- Pads the middle finger of a prosthetic hand between its metal plate and the soft sleeve.
- Datum: the finger's pivot; X to the palm, Y to the fingertips.
- Finger plate: 4.76 mm thick. Along its hollow palm edge the lining is only 0 to 3 mm away.
- Frame: fixed, reaches up to 20 mm from the pivot, and the finger swings 26° over it.
- Rubber tip cap: its mouth is a flat face 9 mm behind the point (40.8, 82), square to a line 23° up from X.
- Index finger: its own padding begins 10.4 mm to the thumb's side of this plate's near face. The two must not touch, as the fingers are fitted one after the other.
- Ring finger: stands still while this one swings. Its padding begins 9.6 mm from this plate's far face, and the two must not touch either.
- Skin over the knuckles has to fold freely.
- Mass matters; 500 a year.

The gap is irregular and the padding has to weigh almost nothing, so I use closed-cell PU foam, moulded on the anodised and primed plate. The bond holds it while the sleeve is drawn on.

- **Lower end:** flat, 23 mm above the pivot. The frame reaches 20 mm, so 3 mm stay free at any angle, and the knuckle skin has room below.
- **Upper end:** flush with the cap's mouth.
- **Outside:** follows the lining, 0.3 mm proud, for a light press on the skin.
- **Toward the index finger:** cut off 7.9 mm from the plate's face, which leaves 2.5 mm between the two paddings.
- **Toward the ring finger:** cut off 5.4 mm from the plate's other face, which leaves 4.2 mm.
- **Palm edge:** a wall of 0 to 3 mm would not fill in the mould and would tear. The foam stops there, the plate's edge stands 1 mm out of it, and the metal carries the skin itself.

CAD program (build123d, mm):

```python
"""Middle filler. The part's origin is the finger's pivot, on the plate's face toward the ring finger: X to the palm, Y to the fingertips, Z to the thumb's side.

The hand's own figures below count from the rim at the wrist instead: X to the palm, Y to the little finger, Z to the fingertips.
"""

import math
from collections import Counter, defaultdict
from functools import cache
from build123d import *

def polar(radius, angle, centre=(0, 0)):
    return centre[0] + radius * math.cos(math.radians(angle)), centre[1] + radius * math.sin(math.radians(angle))


SLIP = 0.1  # a drilled hole over what it locates
FINGER_PLAY = 0.25
M4 = 4
STUD_OUT = 8.5
WRIST_R = 28.8
SKIN_Z, WALL = 6.3, 1.9  # the height at which the skin starts at the wrist, and its thickness
LITTLE = [(-8, 34, 80, 21, 30), (-10.5, 35, 90, 18, 23.5), (-12, 35, 99, 16, 19), (-12.5, 35, 109, 15, 17.5), (-11, 35, 119, 15, 17), (-7.5, 35, 127, 15, 16),
          (-3.5, 35, 134, 14, 15), (1, 35, 140, 14, 14), (5, 35, 144.5, 12, 12), (8, 35, 146.5, 8, 8), (10, 35, 147.5)]
RING = [(-9, 17, 85, 20, 37.5), (-12.5, 17.5, 96, 19, 28), (-13.5, 18, 107, 17.5, 22), (-13.5, 18, 118, 16.5, 19.5), (-12, 18, 128, 16.5, 19), (-9, 18, 136.5, 16.5, 17.5),
        (-4.5, 18, 144.5, 16, 16), (1, 18, 152.5, 15, 14.5), (5.5, 18, 158.5, 14, 13.5), (8.5, 18, 163.5, 12, 11), (10, 18, 167, 8, 7), (10.5, 18, 168.5)]
FINGER_TIP = [(19, 158, 17, 16.5), (27, 161, 15, 14), (32, 164, 10, 9), (34, 165)]  # index and middle finger end alike, round the same tip cap
MIDDLE = [(-8.5, -2.5, 88, 21, 43.5), (-12.5, -2, 100, 20, 29), (-13, -2, 111, 19, 23), (-10.5, -1.5, 123, 18.5, 20.5), (-7, -1.5, 135, 18.5, 21.5), (-3, -1, 141.5, 18.5, 20.5),
          (2, -1, 148, 18, 17.5), (9.5, -0.5, 154, 17.5, 17), *((x, 0, *rest) for x, *rest in FINGER_TIP)]
INDEX = [(-7, -23, 88, 22.5, 32.5), (-9, -23, 100, 21.5, 27), (-8, -22.5, 111, 20, 23), (-6.5, -22, 123, 19, 21), (-3, -22, 135, 19, 21.5), (1.5, -21.5, 141.5, 19, 20.5),
         (7, -21, 148, 18, 18.5), (12.5, -20.5, 153.5, 17.5, 18), *((x, -20, *rest) for x, *rest in FINGER_TIP)]
THUMB = [(38, -11, 78, 40.5, 39), (49, -11.5, 88, 33, 23.5), (59, -10.5, 99.5, 23.5, 18.5), (64, -10, 110, 22, 20.5), (67.5, -10, 117.5, 21, 21),
         (72.5, -10, 124.5, 17, 16), (75.5, -10, 128.5, 11, 9), (75.5, -10, 131)]
KNUCKLES = {0: 0.5, 5: 1.2, 8: 0.5}  # row: how far the knuckle's corners stand out on index and middle finger
WEB = [(12.5, -23, 89.5), (20, -8, 94.5), (20, 6.5, 87.5)]  # the saddle between thumb and palm
BACK_FILL = [(60, 60, 55), (35, 35, 25), (0, -5, -10)]  # per cent by which the three valleys between the fingers are filled, row by row
PALM_FILL = (85, 85, 40)  # the same on the palm
PALM = [(14, -29, 29, -29, 29, 0), (22, -28.5, 30, -29, 29, 0), (31, -28, 31.5, -29.5, 30.5, 0), (40, -28, 34, -30, 34.5, 10),
        (50, -28, 39, -30.5, 39.5, 25), (61, -28, 43.5, -32.5, 44, 45), (72, -28.5, 48, -34, 45.5, 70)]
CROTCH = (4, 7, 4)  # how far the lining lies under each fork between two fingers, from the back to the palm
COLUMNS = 24  # points round the wrist
FOAM_SQUEEZE = 0.3  # so far the foam in the palm and in the working digits presses into the lining
FINGER_PIVOT = (-14, 79)
SPACER_R = 15
SPACER_ANGLE = 48
SPACER_PIN = polar(SPACER_R, SPACER_ANGLE, FINGER_PIVOT)
CHASSIS_Y = 3
DIGIT_T = 4.76
FLANGE = 0.6
MIDDLE_LAYER = FINGER_PLAY + FLANGE
BUSH_D = 7
FINGER_CAP = ((26.8, 161), 23, 4.5, 5.9, 9, 5)
TANG_CORNER = 1
TANG_ROOT = 3
FINGER_OUTLINE = [(*FINGER_PIVOT, 6), (*SPACER_PIN, 5.5), (25, 111, -30), (42, 113.5, -46.5)], [(14, 144.5, 13), (14, 132.5, 21.5)]
FINGER_WINDOWS = [(-9.3, 98, 6), (-12, 88.5, 5)]
FINGER_FOOT = 102
FILL_ZONE = (70, 60)
MIDDLE_SIDES = (-10.5, 7.5)
BARE = 1  # so far the middle finger's hollow edge stands out of the foam
MIDDLE_BARE = [(19, 150, 0), (15.5, 153.5, 0), *((x, z, BARE - r) for x, z, r in FINGER_OUTLINE[0][:1:-1])]


def mix(*terms):
    """The weighted mean of (weight, point) pairs."""
    total = sum(weight for weight, _ in terms)
    return tuple(sum(weight * point[i] for weight, point in terms) / total for i in range(3))


def digit(rows, knuckles=None):
    """Eight points round each row, square to the digit: from its back, past the thumb side, to the palm side."""
    loops = []
    for k, (x, y, z, width, depth) in enumerate(rows[:-1]):
        before, after = rows[max(k - 1, 0)], rows[k + 1]
        lean = math.atan2(after[0] - before[0], after[2] - before[2])
        proud = (knuckles or {}).get(k, 0)
        section = [(depth / 2 * math.cos(n * math.pi / 4) + proud * (n in (1, 7)), width / 2 * math.sin(n * math.pi / 4)) for n in range(8)]
        loops.append([(x - back * math.cos(lean), y - side, z + back * math.sin(lean)) for back, side in section])
    return loops


def palm_loops(top):
    """The loops from the round wrist up to the loop round knuckles and thumb."""
    wrist = [(*polar(WRIST_R, 360 * k / COLUMNS - 30), SKIN_Z) for k in range(COLUMNS)]
    loops, faded, level = [top], top, sum(p[2] for p in top) / COLUMNS
    for z, x0, x1, y0, y1, share in PALM[::-1]:
        faded = [mix((1, faded[k - 1]), (14, faded[k]), (1, faded[(k + 1) % COLUMNS])) for k in range(COLUMNS)]
        xs, ys, _ = zip(*(mix((100 - share, w), (share, p)) for w, p in zip(wrist, faded)))
        wave = ((z - SKIN_Z) / (level - SKIN_Z)) ** 1.5
        loops.append([(x0 + (x1 - x0) * (x - min(xs)) / (max(xs) - min(xs)), y0 + (y1 - y0) * (y - min(ys)) / (max(ys) - min(ys)), z + (p[2] - level) * wave)
                      for x, y, p in zip(xs, ys, faded)])
    return [wrist, *loops[::-1]]


def cage():
    """Points and quads of the whole hand, and the forks: neighbouring fingers share three points where they part. The wrist's points come first."""
    fingers, thumb, knuckles = [digit(LITTLE), digit(RING), digit(MIDDLE, KNUCKLES), digit(INDEX, KNUCKLES)], digit(THUMB), []
    for k, (fills, cushion) in enumerate(zip(BACK_FILL, PALM_FILL)):
        little, ring, middle, index = row = [finger[k] for finger in fingers]
        for a, b, fill in zip(row, row[1:], fills):
            a[1] = b[7] = mix((100 - fill, a[1]), (100 - fill, b[7]), (fill, a[0]), (fill, b[0]))
            a[2] = b[6] = mix((1, a[2]), (1, b[6]))
            a[3] = b[5] = mix((100 - cushion, a[3]), (100 - cushion, b[5]), (cushion, a[4]), (cushion, b[4]))
        knuckles.append([*index[4:6], *middle[4:6], *ring[4:6], *little[4:], *little[:2], *ring[:2], *middle[:2], *index[:4]])
    knuckles[0][:3] = thumb[0][1], thumb[0][0], thumb[0][7] = WEB
    tubes = [palm_loops(thumb[0][4:7] + knuckles[0][2:] + thumb[0][1:4]), knuckles, thumb, *(finger[len(knuckles) - 1:] for finger in fingers)]
    quads = [(a[k - 1], a[k], b[k], b[k - 1]) for tube in tubes for a, b in zip(tube, tube[1:]) for k in range(len(a))]
    for loops, rows in zip([*fingers, thumb], (LITTLE, RING, MIDDLE, INDEX, THUMB)):
        quads += [(loops[-1][k - 2], loops[-1][k - 1], loops[-1][k], rows[-1]) for k in range(0, 8, 2)]
    number = {p: n for n, p in enumerate(dict.fromkeys(tubes[0][0] + [p for quad in quads for p in quad]))}
    forks = {number[p]: depth for finger in fingers[:-1] for p, depth in zip(finger[len(knuckles) - 1][1:4], CROTCH)}
    return list(number), [[number[p] for p in quad] for quad in quads], forks


def poles(points, quads):
    """Catmull-Clark poles: the inner one at each corner of each quad, and the point of the surface at each point of the cage."""
    count = Counter(v for quad in quads for v in quad)
    inner = {(q[k], q[k - 3]): mix((4 if q[k] < COLUMNS else count[q[k]], points[q[k]]), (2, points[q[k - 3]]), (2, points[q[k - 1]]), (1, points[q[k - 2]]))
             for q in quads for k in range(4)}
    fans = defaultdict(list)
    for (v, _), pole in inner.items():
        fans[v].append((1, pole))
    rim = [mix((1, points[(v - 1) % COLUMNS]), (4, points[v]), (1, points[(v + 1) % COLUMNS])) for v in range(COLUMNS)]
    return inner, rim + [mix(*fans[v]) for v in range(COLUMNS, len(points))]


def patches(targets, quads, passes):
    """A smooth surface on the quads; each pass draws it closer to the targets."""
    points = targets
    for _ in range(passes):
        points = [mix((1, p), (1, target), (-1, reached)) for p, target, reached in zip(points, targets, poles(points, quads)[1])]
    inner, corner = poles(points, quads)
    behind = {(q[k], q[k - 1]): inner[q[k], q[k - 3]] for q in quads for k in range(4)}

    def edge(v, w):
        return mix((2, points[v]), (1, points[w])) if max(v, w) < COLUMNS else mix((1, inner[v, w]), (1, behind[v, w]))

    return [Face.make_bezier_surface([[corner[a], edge(a, d), edge(d, a), corner[d]], [edge(a, b), inner[a, b], inner[d, a], edge(d, c)],
                                      [edge(b, a), inner[b, c], inner[c, d], edge(c, d)], [corner[b], edge(b, c), edge(c, b), corner[c]]]) for a, b, c, d in quads]


@cache
def skin(depth=0):
    """The faces of the outer skin, or of the surface so deep inside it, and their rim at the wrist."""
    targets, quads, forks = cage()
    if depth:
        spots, normals = {}, defaultdict(Vector)
        for face, quad in zip(skin()[0], quads):
            for v, corner in zip(quad, ((0, 0), (1, 0), (1, 1), (0, 1))):
                spots[v] = face.position_at(*corner)
                normals[v] += face.normal_at(*corner) if v >= COLUMNS else Vector(*targets[v][:2])
        walls = {v: normal.normalized() * depth for v, normal in normals.items()}
        walls.update({v: Vector(normals[v].X, 0, normals[v].Z).normalized() * under for v, under in forks.items()})
        targets = [tuple(spots[v] - walls[v]) for v in range(len(targets))]
    faces = patches(targets, quads, 12 if depth else 2)
    return faces, Wire([face.edges().sort_by(Axis.Z)[0] for face in faces[:COLUMNS]])


def within(depth=0):
    """All that lies inside that surface."""
    faces, rim = skin(depth)
    return Solid(Shell([*faces, Face(rim)]))


def belt(circles, origin=(0, 0)):
    """The face inside a belt drawn round circles (x, y, radius), anticlockwise; a minus radius presses it in, and 0 is a corner."""
    centres = [(Vector(x - origin[0], y - origin[1]), r) for x, y, r in circles]
    runs = []
    for (a, ra), (b, rb) in zip(centres, centres[1:] + centres[:1]):
        way = (b - a).normalized().rotate(Axis.Z, -math.degrees(math.asin(round((rb - ra) / (b - a).length, 12))))
        right = way.cross(Vector(0, 0, 1))
        runs.append((a + right * ra, b + right * rb, way))
    edges = []
    for (_, end, way), (start, stop, _) in zip(runs[-1:] + runs, runs):
        if (start - end).length > 1e-6:
            edges.append(Edge.make_tangent_arc(end, way, start))
        if (stop - start).length > 1e-6:
            edges.append(Edge.make_line(start, stop))
    return Face(Wire(edges))


def tang(cap, roots=(-TANG_ROOT, -TANG_ROOT)):
    """The end of a digit that its tip cap goes over; roots: the signed radii by which it leaves the digit."""
    nose, angle, _, _, length, width = cap
    corners = [(*polar(-TANG_CORNER, angle, polar(side * (width / 2 - TANG_CORNER), angle + 90, nose)), TANG_CORNER) for side in (-1, 1)]
    first, last = ((*polar(-length - TANG_CORNER, angle, polar(side * (width / 2 - r), angle + 90, nose)), r) for side, r in zip((-1, 1), roots))
    return [first, *corners, last]


def offset_from(origin, *places):
    return [(x - origin[0], y - origin[1]) for x, y in places]


def flat(outline, thickness, holes):
    """A plate with holes (x, y, diameter)."""
    with BuildPart() as piece:
        with BuildSketch():
            add(outline)
            for x, y, diameter in holes:
                with Locations((x, y)):
                    Circle(diameter / 2, mode=Mode.SUBTRACT)
        extrude(amount=thickness)
    return piece.part


FINGER_HOLES = [(0, 0, BUSH_D), (*offset_from(FINGER_PIVOT, SPACER_PIN)[0], M4 + SLIP)]


def finger_outline():
    palm_side, back = FINGER_OUTLINE
    return belt([*palm_side, *tang(FINGER_CAP), *back], FINGER_PIVOT)


def windows(pivot, circles):
    return [(x - pivot[0], y - pivot[1], diameter) for x, y, diameter in circles]


def make_finger():
    return flat(finger_outline(), DIGIT_T, [*FINGER_HOLES, *windows(FINGER_PIVOT, FINGER_WINDOWS)])


HAND = Pos(Z=STUD_OUT)
OUT = [0, -1, 0]


def at(place, layer, angle=0):
    """A place in the mechanism, with Z toward the thumb's side of the hand."""
    return HAND * Location(Plane(origin=(place[0], CHASSIS_Y - layer, place[1]), x_dir=(1, 0, 0), z_dir=OUT)) * Rot(Z=angle)


plate = make_finger()
pivot = FINGER_PIVOT
layer = MIDDLE_LAYER
cap = FINGER_CAP
foot = ((0, FINGER_FOOT), 90)
sides = MIDDLE_SIDES
bare = MIDDLE_BARE

nose, angle, _, _, length, _ = cap
room = at(pivot, layer).inverse() * HAND * within(WALL - FOAM_SQUEEZE)
start, mouth = (Location(*offset_from(pivot, place), turn) for place, turn in (foot, (polar(-length, angle, nose), angle)))
with BuildPart() as piece:
    with BuildSketch(Plane.XY.offset(CHASSIS_Y - layer - sides[1])):
        with Locations(start):
            Rectangle(*FILL_ZONE, align=(Align.MIN, Align.CENTER))
        with Locations(mouth):
            Rectangle(*FILL_ZONE, align=(Align.MIN, Align.CENTER), mode=Mode.SUBTRACT)
        if bare:
            add(belt(bare, pivot), mode=Mode.SUBTRACT)
    extrude(amount=sides[1] - sides[0])
    add(room, mode=Mode.INTERSECT)
    add(plate, mode=Mode.SUBTRACT)

result = piece.part
```
